A spring balancer on a robot arm pulls between two pivots, which move from 998 to 1,252 mm apart. This piece links the lower pivot's eye to the piston that squeezes the springs. The eye's end face lies 75 mm above the lower pivot and has an M20 thread. The springs stand on a floor 695 mm below the upper pivot and need 580 mm of height at the shortest pivot distance. The piston seats on the piece's end, and its 20 mm plate has a 22 mm hole. Two PTFE-lined bushes of 50 mm bore and a wiper guide the piece. A plastic sleeve over its lower end must be pegged 50 mm from that end. The pull reaches 15.5 kN, at every stroke of the arm. Dusty hall; 600 a year.

Length follows from the closed position: 580 mm of spring above a floor that lies 998 − 695 = 303 mm over the lower pivot, less the 75 mm eye, makes 808 mm.

The rod slides in the bushes at every stroke with dust about, so its surface must be hard and smooth. Ground shaft of 50 mm with a hardened skin is bought that way and sawn to length. The core stays soft enough to tap.

Each end has an M20 thread 36 mm deep, for a stud into the eye and a screw through the piston. At 15.5 kN the M20's 245 mm² carries 63 MPa besides its preload; the rod round the thread sees about 9 MPa. An M10 hole in the side, 50 mm from the lower end, takes a set screw that pegs the sleeve. A thread that started in the hardened skin, which is some 2 to 3 mm deep, would break the tap. So the hole begins with a counterbore of 11 mm, 4 mm deep, milled with carbide; 10 mm of thread are left in the soft core. The rod is blackened, which doesn't change its fit in the bushes.

The lower end goes first through the bushes and the wiper, where a sharp edge would cut the PTFE and the wiper's lip. So it has a chamfer, 5 mm long at 20 degrees to the axis, ground in the hard skin and polished; the end face is still 46 mm across. The peg hole follows through the bushes and the wiper, so the rim of its counterbore is rounded by 0.5 mm and polished too.

CAD program (build123d, mm):

```python
"""Piston rod, upright: z = 0 is its lower end, 75 mm above the lower pivot."""

import math
from collections import namedtuple
from build123d import *

LEAD_IN = 0.8
DRILL_POINT = 140
PITCH = {3: 0.5, 4: 0.7, 5: 0.8, 6: 1, 8: 1.25, 10: 1.5, 12: 1.75, 16: 2, 20: 2.5}
PISTON_ROD_D = 50
PISTON_ROD = 808
X, Y, Z, ORIGIN = Vector(1, 0, 0), Vector(0, 1, 0), Vector(0, 0, 1), Vector(0, 0, 0)
CUT = Mode.SUBTRACT


def rounded(*corners):
    """A polygon through corners (u, v) or (u, v, radius)."""
    points, edges, ends = [Vector(*c[:2]) for c in corners], [], []
    for k, (corner, p) in enumerate(zip(corners, points)):
        if not any(corner[2:]):
            ends.append((p, p))
            continue
        back, on = (points[k - 1] - p).normalized(), (points[(k + 1) % len(points)] - p).normalized()
        half, radius = math.acos(back.dot(on)) / 2, corner[2]
        ends.append((p + back * (radius / math.tan(half)), p + on * (radius / math.tan(half))))
        edges.append(Edge.make_three_point_arc(ends[-1][0], p + (back + on).normalized() * (radius / math.sin(half) - radius), ends[-1][1]))
    return Face(Wire(edges + [Edge.make_line(ends[k - 1][1], ends[k][0]) for k in range(len(ends))]))


def oblong(width, height, radius, u=0, v=0):
    return rounded(*[(u + a * width / 2, v + b * height / 2, radius) for a, b in ((1, -1), (1, 1), (-1, 1), (-1, -1))])


def round_off(solid, plane, levels, radius):
    """Rounds the edges that lie in the given levels over a plane; a negative radius bevels them."""
    rims = [e for e in solid.edges() for level in levels if all(abs(plane.to_local_coords(e @ t).Z - level) < 0.01 for t in (0, 0.5, 1))]
    return solid.fillet(radius, rims) if radius > 0 else solid.chamfer(-radius, None, rims) if radius else solid


def slab(outline, plane, low, high, edge=0):
    """An outline extruded between two levels, with both rims rounded."""
    return round_off(Solid.extrude(plane.offset(low) * outline, plane.z_dir * (high - low)), plane, (low, high), edge)


def spun(profile, at=ORIGIN, way=Z):
    """A profile of (radius, height) or (radius, height, fillet) revolved about a line."""
    return Solid.revolve(Plane.XZ * rounded(*profile), 360, Axis.Z).moved(Location(Plane(Vector(at), z_dir=way)))


Cut = namedtuple("Cut", "kind way at d depth inner point", defaults=[0, DRILL_POINT])


def recess(way, at, d, depth, cored=0):
    return Cut("recess", way, at, d, depth, cored)


def tapped(way, at, size, depth, pitch=0):
    return Cut("tap", way, at, size, depth, pitch or PITCH[size])


def pilot_hole(cut):
    """The drill under a tapped or reamed hole: its size and depth."""
    return (cut.d - cut.inner, cut.depth + 2 * cut.inner) if cut.kind == "tap" else (cut.d - 0.25, cut.depth + cut.inner) if cut.kind == "ream" else (cut.d, cut.depth)


def cutter(cut):
    """What a feature takes away, below z = 0."""
    if cut.kind == "land":
        return slab(oblong(*cut.d), Plane.XY, -cut.depth, 0)
    r, inner, floor = cut.d / 2, cut.inner / 2, -cut.depth
    if cut.kind in ("drill", "tap", "ream"):
        d, depth = pilot_hole(cut)
        step = [(r, floor), (d / 2, floor)] if d < cut.d else []
        return spun([(0, 1), (r, 1), *step, (d / 2, -depth), (0, -depth - d / 2 / math.tan(math.radians(cut.point / 2)))])
    return spun({
        "seat": [(0, 0.5), (r + LEAD_IN + 0.5, 0.5), (r, -LEAD_IN), (r, floor), (0, floor)],
        "spigot": [(inner - LEAD_IN, 0), (r, 0), (r, floor), (inner, floor), (inner, -LEAD_IN)],
        "bevel": [(inner - LEAD_IN - 0.5, 0.5), (r, 0.5), (r, floor)],
        "groove": [(inner, 0), (r, 0), (r, floor), (inner, floor)],
    }.get(cut.kind, [(0, 0), (r, 0), (r, floor), (0, floor)]))


def machine(cuts):
    """Takes a list of features out of the part that is being built."""
    tools = [(cutter(cut), cut) for cut in cuts]
    add([tool.moved(Location(Plane(Vector(p), x_dir=X if cut.kind == "land" else None, z_dir=cut.way))) for tool, cut in tools for p in cut.at], mode=CUT, clean=False)


PEG_Z = 50  # a set screw in the rod pegs the sleeve
PEG_SINK_D, PEG_SINK, PEG_RIM = 11, 4, 0.5  # a counterbore takes the peg's thread below the hardened skin; its rim is rounded and polished
ROD_LEAD, ROD_LEAD_ANGLE = 5, 20  # the lower end's chamfer spares the wiper and the bushes
ROD_R = PISTON_ROD_D / 2
PISTON_ROD_CUTS = [tapped(-Z, [ORIGIN], 20, 36), tapped(Z, [(0, 0, PISTON_ROD)], 20, 36),
                   recess(-Y, [(0, -ROD_R - 1, PEG_Z)], PEG_SINK_D, PEG_SINK + 1), tapped(-Y, [(0, PEG_SINK - ROD_R, PEG_Z)], 10, 10)]
blank = spun([(0, 0), (ROD_R - ROD_LEAD * math.tan(math.radians(ROD_LEAD_ANGLE)), 0), (ROD_R, ROD_LEAD), (ROD_R, PISTON_ROD), (0, PISTON_ROD)])
cuts = PISTON_ROD_CUTS

with BuildPart() as piece:
    add(blank)
    machine(cuts)
    # The counterbore's rim: the edges near the peg that lie on the rod's surface
    fillet([e for e in piece.edges() if all(abs(p.Z - PEG_Z) < PEG_SINK_D and abs(math.hypot(p.X, p.Y) - ROD_R) < 0.01 for p in (e @ 0, e @ 0.5, e @ 1))], PEG_RIM)

result = piece.part
```
